Two of a hexacopter's arms each carry a 2.4 GHz blade antenna, 14 mm wide, 69 mm long and 8 g, with a flat back by which it is stuck on. The arm is a carbon tube of 28 mm that may not be drilled and would shade the radio, so the antenna must hang upright from 26 to 95 mm below the tube's axis; the holder can slide on over the tube's open end before the motor is fitted. A landing leg, a carbon tube of 25 mm, lies in the arm's own plane and crosses about 83 mm below the arm's axis, both when it is raised in flight and when the arm is folded; holder and antenna must pass beside it. It must stay put in rotor wash, in 3 g landings and when the arm is folded by hand, and 6,000 a year are wanted.

Metal or carbon near the antenna would spoil its signal, so the holder is moulded in PC-ABS. A slit collar grips the tube without a hole in it. One tapping screw through two ears narrows the slit of about 2 mm by a little over 0.1 mm until the collar grips; the slit stays open.

The collar is 16 mm long with a wall of about 2.7 mm. The mould parts across its middle, and the bore tapers from both ends to 28.04 mm there, so it slides on easily and grips at the centre.

A flat tail, 16 mm wide and 2.8 mm thick, runs down beside the tube to 95 mm below its axis and gives the antenna's back a full-length seat. Its face lies 17.5 mm from the axis, clear of the tube, and its back 14.7 mm, which passes the leg with 2.2 mm to spare. The raised leg's carbon is then only 5 mm from the antenna's lower end, so the radio's range must be tried with the legs up. Alone, the tail would flap in the rotor wash. A web 2.2 mm thick under the collar braces its upper part, down to 44 mm. Only the screw's hole is drilled afterwards, since it lies across the mould's opening.

The model, in CadQuery:

```python
"""Antenna holder."""

import cadquery as cq

DRAFT = 1                      # mouldings
DEEP_DRAFT = 0.5               # deep mouldings and sockets
SMALL_PILOT = 1.7
SIDES = (1, -1)
ARM_D = 28
ANTENNA_W = 16
ANTENNA_DROP = 95

HOLDER_EAR, HOLDER_FACE = (-ARM_D / 2 - 6, 5.6), ARM_D / 2 + 3.5     # the clamp screw's y and half the ears' height; the antenna's seat


def rounded(width, height, r):
    return cq.Sketch().rect(width, height).vertices().fillet(r)


def antenna_holder_moulding():
    """A slit collar on the arm, with a tail that carries the antenna."""
    r, half, (y, ear) = ARM_D / 2, ANTENNA_W / 2, HOLDER_EAR
    collar = cq.Workplane("YZ").circle((ARM_D + 5.4) / 2).extrude(half, both=True, taper=DRAFT)
    tail = (
        cq.Workplane("YZ", origin=(0, HOLDER_FACE - 1.4, (2 - ANTENNA_DROP) / 2))
        .placeSketch(rounded(2.8, ANTENNA_DROP + 2, 1))
        .extrude(half, both=True, taper=DEEP_DRAFT)
    )
    web = (
        cq.Workplane("YZ", origin=(-1.1, 0, 0))
        .polyline([(0, -r - 1), (r + 1, -5), (r + 1, -44), (r - 3, -24)])
        .close()
        .extrude(2.2)
        .edges(cq.selectors.NearestToPointSelector((0, r - 3, -24)))
        .fillet(12)
    )
    ears = (
        cq.Workplane("YZ", origin=(0, (y - 3.5 - r - 1) / 2, 0))
        .placeSketch(rounded(-r - 1 - (y - 3.5), 2 * ear, 1))
        .extrude(3.5, both=True, taper=DRAFT)
    )
    part = collar.union(tail).union(web).union(ears)

    for s in SIDES:
        bore = (
            cq.Workplane("YZ", origin=(s * half, 0, 0))
            .circle((ARM_D + 0.24) / 2)
            .extrude(-s * half, taper=0.7)
        )
        window = (
            cq.Workplane("YZ", origin=(s * half, HOLDER_FACE - 3, 24 - ANTENNA_DROP))
            .rect(2, 8)
            .extrude(-s * half, taper=DEEP_DRAFT)
        )
        slit = (
            cq.Workplane("YZ", origin=(s * half, (y - 5 - r + 2) / 2, 0))
            .rect(-r + 2 - (y - 5), 2.2)
            .extrude(-s * half, taper=DRAFT)
        )
        part = part.cut(bore).cut(window).cut(slit)
    return part


def make_antenna_holder():
    y, ear = HOLDER_EAR
    screw = cq.Workplane("XY", origin=(0, y, 0))
    pilot = screw.circle(SMALL_PILOT / 2).extrude(ear + 1)
    clearance = cq.Workplane("XY", origin=(0, y, 0)).circle(2.4 / 2).extrude(-ear - 1)
    return antenna_holder_moulding().cut(pilot).cut(clearance)


result = make_antenna_holder()
```
